In each of four fingers of a robotic hand, a link connects the drive's slider to the finger's crank, at 28 mm between pin centres. At the crank it carries a plain bush, 4.5 mm outside and 6 mm long, which turns on a 3 mm pin; at the slider it swings on a fixed 2 mm pin in a fork 2.2 mm wide, whose floor lies 2.3 mm from the pin's centre. A knock on the fingertip pulls it with 835 N, the joints are greased and work indoors, and the yearly need is 8,000.

This is a flat tension bar, so I cut it by laser from 2 mm sheet, which runs in the 2.2 mm fork. Tempered 420 stainless, with a yield of 600 MPa, gives strength without later heat treatment. The eyes are drilled and reamed in a jig, because a laser edge is too rough for a bearing and the 28 mm must repeat.

The fork's floor limits the slider's eye to under 2.3 mm radius; I take 2.2 mm. Beside its 2.03 mm hole the section is (4.4 − 2.03) × 2 = 4.7 mm², at 176 MPa. The crank's eye must hold the larger bush, so its radius grows to 3.4 mm: (6.8 − 4.5) × 2 = 4.6 mm² gives 182 MPa. The two ends are equally strong.

The shank needs no more, and is 3.2 mm wide at 130 MPa. It blends into the eyes with 3 mm radii. Small chamfers lead bush and pin in.

The model, in build123d:

```python
"""Pull link."""

import math
from build123d import *

EYE_R = 2.2
CRANK_EYE_R = 3.4
LINK_T, LINK_W, PULL_LINK = 2, 3.2, 28
CRANK_BUSH = (3, 4.5, 6)
PIN_D = 2
RUN = 0.03
PIN_LEAD_IN = 0.15


def polar(radius, degrees, centre=(0, 0)):
    return centre[0] + radius * math.cos(math.radians(degrees)), centre[1] + radius * math.sin(math.radians(degrees))


def belt(*wheels):
    """The outline that runs anticlockwise round circles (u, v, radius); 0 is a corner, a negative radius a hollow."""
    ends = []
    for a, b in zip(wheels, wheels[1:] + wheels[:1]):
        way = math.degrees(math.atan2(b[1] - a[1], b[0] - a[0]) - math.acos((a[2] - b[2]) / math.dist(a[:2], b[:2])))
        ends.append((Vector(polar(a[2], way, a)), Vector(polar(b[2], way, b))))
    edges = []
    for (start, end), (onward, _) in zip(ends, ends[1:] + ends[:1]):
        edges.append(Edge.make_line(start, end))
        if (onward - end).length > 1e-6:
            edges.append(Edge.make_tangent_arc(end, end - start, onward))
    return Face(Wire(edges))


PULL_EYES = (CRANK_BUSH[1], PIN_D + RUN)


def link_face(length, eye=EYE_R):
    """Two eyes on a slimmer shank."""
    blend = 3
    start, end, out = 2 * eye - 1.8, length - 2.6, LINK_W / 2 + blend
    return belt((0, 0, eye), (start, -out, -blend), (end, -out, -blend), (length, 0, EYE_R), (end, out, -blend), (start, out, -blend))


length = PULL_LINK
face = link_face(PULL_LINK, CRANK_EYE_R)
eyes = PULL_EYES

with BuildPart() as plate:
    extrude(face or link_face(length), amount=LINK_T, dir=(0, 0, 1))
    for x, diameter in zip((0, length), eyes):
        with Locations((x, 0, LINK_T)):
            CounterSinkHole(diameter / 2, diameter / 2 + PIN_LEAD_IN, counter_sink_angle=90)

result = plate.part
```
